Inside a dosing nozzle, a 10 mm ball is pressed up onto its seat by a spring and opens downward under product pressure. We need the pin that guides the spring and ends the ball's travel, 80 a year.

Heights count from the outer face of the nozzle's end plate, which is 316L, 2 mm thick, with a 4 mm hole on the axis. The shut ball's lowest point is at 35, and it must open by 3. The spring stands on the plate's inside, with 7.4 mm inside diameter. A pressure peak can drive the ball onto the pin with 350 N.

Cosmetic emulsion flows round it, so there must be no crevice where product can stay after flushing.

The pin's tip must stand at 32 to give the ball 3 mm of lift. A stem of 6 mm leaves 0.7 a side inside the spring, enough to guide it without binding.

A spigot of 4.02 mm is driven into the plate's 4 mm hole and fills its full 2 mm depth. It can then be welded right through, which closes the hole. 316L matches the plate and welds without filler of another grade. A 0.2 mm chamfer starts the spigot in the hole.

The tip has a 1 mm chamfer. The whole pin is turned from bright bar.

A 6 mm shoulder lying on the plate's inside would let product creep up to 1 mm under it, where the weld does not surely reach. So the pin keeps the spigot's 4.02 mm as a neck up to height 4, and a cone widens it to the full stem at 5. This leaves the weld's root in an open groove that can be flushed, and the spring finds no ledge to hook under. The pin is driven in until its end is flush with the plate's outer face, which puts the tip at 32. The neck takes the ball's blow with 350 N / 12.7 mm² = 28 N/mm², and the weld with 350 N / (π × 4 mm × 2 mm) = 14 N/mm² in shear; 316L bears both.

CAD program (OpenSCAD, mm):

```openscad
// Ball stop. Its spigot is driven into the nozzle's end plate and welded right through; it guides the spring and ends the ball's lift. A neck above the plate leaves the weld's root open to flushing.

$fn = 96;

PORT_BORE = 8;
DIAL_Z = 866;
NEST_T = 10;
CUP_H = 25;
CUP_Z = DIAL_Z + NEST_T;
CUP_LIFT = 28;
HEAD_Z = 988;
SPONGE_PRESS = 2;
TOOL_DROP = HEAD_Z - (CUP_Z + CUP_H + CUP_LIFT) + SPONGE_PRESS;
SEAT_Z = -18;
SEAT_D = PORT_BORE;
BALL_D = 10;
BALL_LIFT = 3;
BALL_Z = SEAT_Z - sqrt(pow(BALL_D, 2) - pow(SEAT_D, 2)) / 2;
SPREADER_FLOOR = 2;
STEM_D = 6;
STEM_SEAT = 4;
NECK_TOP = SPREADER_FLOOR + 3;  // the stem has its full diameter from here up
STEM_L = TOOL_DROP + BALL_Z - BALL_D / 2 - BALL_LIFT;

spigot = STEM_SEAT / 2 + 0.01;
r = STEM_D / 2;

rotate_extrude()
    polygon([
        [0, 0],
        [spigot - 0.2, 0],
        [spigot, 0.2],
        [spigot, NECK_TOP - 1],
        [r, NECK_TOP],
        [r, STEM_L - 1],
        [r - 1, STEM_L],
        [0, STEM_L]
    ]);
```
